When our wheelchair has no power, staff push it from behind. I need the bar between its two push handles. It ties the handles together and serves as a grip itself.

The handles are 22 mm steel tubes, parallel, with their centres 392 mm apart. Each has a 6.6 mm cross hole on the bar's axis, and a screw comes in from outside. At each end a plastic saddle shapes the joint between tube and bar. It takes up 3 mm between them, and we'll bore it to suit whatever diameter you choose. A foam sleeve goes over the middle 170 mm.

Getting a loaded chair up a ramp takes 400 N, and one person may push with both hands in the middle. The bar shouldn't visibly bend. One per chair makes 60 a year.

The worst push is 400 N in the middle. Between handle faces 370 mm apart, less 3 mm for each saddle, the bar is 364 mm long: 400 × 364 / 4 = 36 N m.

A 20 mm solid round bar of 6061-T6 has a section modulus of 785 mm³, so it sees 46 MPa and bends by about 0.7 mm. It is also a comfortable core for a foam grip.

I choose solid bar over tube because the ends can be tapped directly. Each has an M6 thread 18 mm deep. A 40 mm screw passes 22 mm of handle and 3 mm of saddle, which leaves 15 mm in the thread, or 2.5 diameters. The part is sawn to length, then drilled and tapped in a jig; nothing else needs machining.

The part in build123d (millimetres):

```python
"""Crossbar."""

from collections import namedtuple
from functools import cache
from build123d import *

LEFT, RIGHT = SIDES = (1, -1)
TO_LEFT = (1, 0, 0)
PITCH = {3: 0.5, 4: 0.7, 5: 0.8, 6: 1.0, 8: 1.25}  # ISO metric coarse
DRILL_POINT = 0.3  # of the diameter, at 118 degrees
Bore = namedtuple("Bore", "at along d depth tap tap_depth through ream", defaults=(None, None, False, False))


def tapped(size, depth, places, along, through=False):
    """Tapped holes; blind ones are drilled three pitches deeper than their thread."""
    return [Bore(at, along, round(size - PITCH[size] + 0.01, 1), depth if through else depth + 3 * PITCH[size], size, depth, through) for at in places]


SEAT_X = 196
HANDLE_D = 22
CROSSBAR_D = 20
CROSSBAR_HALF = SEAT_X - HANDLE_D / 2 - 3
CROSSBAR_HOLES = [hole for side in SIDES for hole in tapped(6, 18, [(side * CROSSBAR_HALF, 0, 0)], (-side, 0, 0))]


def half_section(points):
    """A closed outline of (radius, z) points, to be revolved about z."""
    with BuildSketch(Plane.XZ) as section:
        with BuildLine():
            Polyline(*points, close=True)
        make_face()
    return section.sketch


def drill(holes):
    """Cuts drilled holes, blind ones with their point; a thread is plain, at its major diameter."""
    for hole in holes:
        r, top = hole.d / 2, (hole.tap or hole.d) / 2
        if hole.through:
            outline = [(0, -0.5), (top, -0.5), (top, hole.depth + 0.5), (0, hole.depth + 0.5)]
        else:
            thread = [(top, hole.tap_depth), (r, hole.tap_depth)] if hole.tap else []
            outline = [(0, -0.5), (top, -0.5), *thread, (r, hole.depth), (0, hole.depth + DRILL_POINT * hole.d)]
        place = Plane(hole.at, z_dir=hole.along).location
        revolve(place * half_section(outline), Axis(hole.at, hole.along), mode=Mode.SUBTRACT)


def pin(d, length, at, along, mode=Mode.ADD):
    """Cylinders that start at each place and run along a direction."""
    with Locations(*[Plane(place, z_dir=along) for place in at]):
        Cylinder(d / 2, length, align=(Align.CENTER, Align.CENTER, Align.MIN), mode=mode)


@cache
def make_crossbar():
    with BuildPart() as bar:
        pin(CROSSBAR_D, 2 * CROSSBAR_HALF, [(-CROSSBAR_HALF, 0, 0)], TO_LEFT)
        drill(CROSSBAR_HOLES)
    return bar.part


result = make_crossbar()
```
